This part closes one 1000 mm end of a bonded steel honeycomb table top, keeps spills out of the core and ties the two skins together at the edge.

Datum: the centre of the top, x lengthwise, y across, z up.
- Skins: inner faces at z ±94, edges at x 750. The core alone must set their spacing.
- Core: ends at x 725.
- Corner covers: their inner faces lie at x 744.
- Long walls: channels that end at x 743. Inner faces of their backs at y ±492, flange edges at y ±480, inner flange faces at z ±92.1, inside bends of 2 mm radius.
- A damping sheet, 899 × 110 mm, is glued to the middle of the inside face.

Equipment of 1200 kg over 1.5 m² loads the 25 mm strip of skin outside the core with 11 800 × 0.025/1.5 = 197 N. Welding would pull the skins out of flat. Indoors, 10 to 40 °C, with isopropanol, water and oil about. We need 600 a year.

With only 197 N to carry, sealing and glue area shape this wall more than strength does. A channel gives both: its back closes the end, and its flanges offer a face to each skin. It is laser cut from 2 mm DC01, which folds well, and bent, so it needs no tool of its own. Powder coat protects it, with the glue faces masked.

The flanges are 14 mm deep and end at x 730, 5 mm clear of the core. They are bent to 188.2 mm overall and ground to 187.6 mm. That evens out the bending error and leaves 0.2 mm for epoxy at each skin, so the wall never props the skins apart.

The channel is 959 mm long, which keeps its flanges 0.5 mm off those of the long walls. The back alone runs on as a 12.5 mm tongue at each end, up to the long wall's back, to close the corner. The tongues are 178.6 mm high, so they pass between the long wall's inside bends.

The part in OpenSCAD (millimetres):

```openscad
// Short wall.

$fn = 96;

WIDTH = 1000;
THICK = 200;
SKIN = 6;
COVER_T = 1;
COVER_INSET = 5;
WALL_T = 2;
WALL_FLANGE = 14;
WALL_GAP = 0.5;
GRINDING = 0.3;
WALL_BOND = 0.2;  // epoxy to each skin, so that the core alone sets the thickness
INNER_H = THICK - 2 * SKIN;
WALL_H = INNER_H - 2 * WALL_BOND;
BENT_H = WALL_H + 2 * GRINDING;
WALL_Y = WIDTH / 2 - COVER_INSET - COVER_T;
SHORT_WALL = 2 * (WALL_Y - WALL_FLANGE - WALL_GAP);
TONGUE_L = WALL_FLANGE + WALL_GAP - WALL_T;
TONGUE_H = WALL_H - 4 * WALL_T - 2 * WALL_GAP;

// A rounded rectangle, centred on x = 0 and standing on y = 0.
module rounded_rect(w, h, r) {
    translate([-w / 2 + r, r])
        offset(r = r)
            square([w - 2 * r, h - 2 * r]);
}

// A side wall along x, its back on z = 0 and its flanges up; these are ground to height.
module channel(length) {
    rotate([90, 0, 90])
        linear_extrude(height = length, center = true)
            intersection() {
                difference() {
                    rounded_rect(BENT_H, 2 * WALL_FLANGE, 2 * WALL_T);
                    translate([0, WALL_T])
                        rounded_rect(BENT_H - 2 * WALL_T, 2 * WALL_FLANGE, WALL_T);
                }
                translate([-WALL_H / 2, 0])
                    square([WALL_H, WALL_FLANGE]);
            }
}

union() {
    channel(SHORT_WALL);
    translate([-SHORT_WALL / 2 - TONGUE_L, -TONGUE_H / 2, 0])
        cube([SHORT_WALL + 2 * TONGUE_L, TONGUE_H, WALL_T]);
}
```
